A wood stove's flue gas leaves its hot inner body through a short duct, onto which the fitter pushes the chimney pipe.

1. The duct is welded gas-tight to the body's flat end wall, round a 116 mm outlet whose top is cut flat. Distances below run outwards from that wall.
2. The stove's outer panel is at 17.5 mm, with a 127 mm hole. A cover ring with a 120.5 mm bore lies on it.
3. The pipe elbow has a 120 mm bore and begins at 22.5 mm. It must lap the duct by at least 40 mm.
4. Two 4.2 mm tapping screws hold the elbow, 25 mm from its mouth, one behind and one below.
5. The wall carries the chimney pipe; about 10 N hangs on the duct, 204 mm out.
6. Gas is at about 230 °C, hotter during lighting. Joints are sealed with fire cement.
7. Yearly need: 2,000.

The duct is a male end for a 120 mm bore, so I make it 119 mm outside. The 0.5 mm all round takes cement and some out-of-roundness.

It is a strip of 1.5 mm DC01, rolled, seam welded and drilled. Stove paint goes on after the duct is welded to the body. That thickness gives the tapping screws some thread and leaves a 116 mm bore, equal to the outlet, so below its flat there is no step in the gas path. The bore has 106 cm².

Length is 72.5 mm: 22.5 to reach the elbow and 50 of lap. Two 3.3 mm pilot holes sit 47.5 mm from the body, in line with the elbow's screws.

Strength doesn't decide anything. The hanging load gives 10 × 204 = 2,040 N·mm on a section modulus of about 16,000 mm³, well under 1 MPa.

The part in FreeCAD (millimetres):

```python
"""Flue collar: z runs outwards from the body's wall, +y is up and +x is to the stove's front."""

import FreeCAD as App
import Part
from FreeCAD import Vector

SHEET = 1.5
PLATE = 5
PILOT = 3.3
HALF = 428
SIDE = HALF - SHEET
CORE_HALF = 409
PIPE = 120
SPIGOT_D, PIPE_LAP = PIPE - 1, 50  # the male end of that pipe
PIPE_X = -SIDE - PLATE
COLLAR_L = -CORE_HALF - PIPE_X + PIPE_LAP
PIPE_SCREWS = (180, -90)  # behind and below


collar = Part.makeCylinder(SPIGOT_D / 2, COLLAR_L).cut(
    Part.makeCylinder(SPIGOT_D / 2 - SHEET, COLLAR_L)
)

pilot = Part.makeCylinder(
    PILOT / 2,
    4 * SHEET,
    Vector(SPIGOT_D / 2 - 2 * SHEET, 0, COLLAR_L - PIPE_LAP / 2),
    Vector(1, 0, 0),
)
for turn in PIPE_SCREWS:
    collar = collar.cut(pilot.rotated(Vector(0, 0, 0), Vector(0, 0, 1), turn))

result = collar
Part.show(result)
```
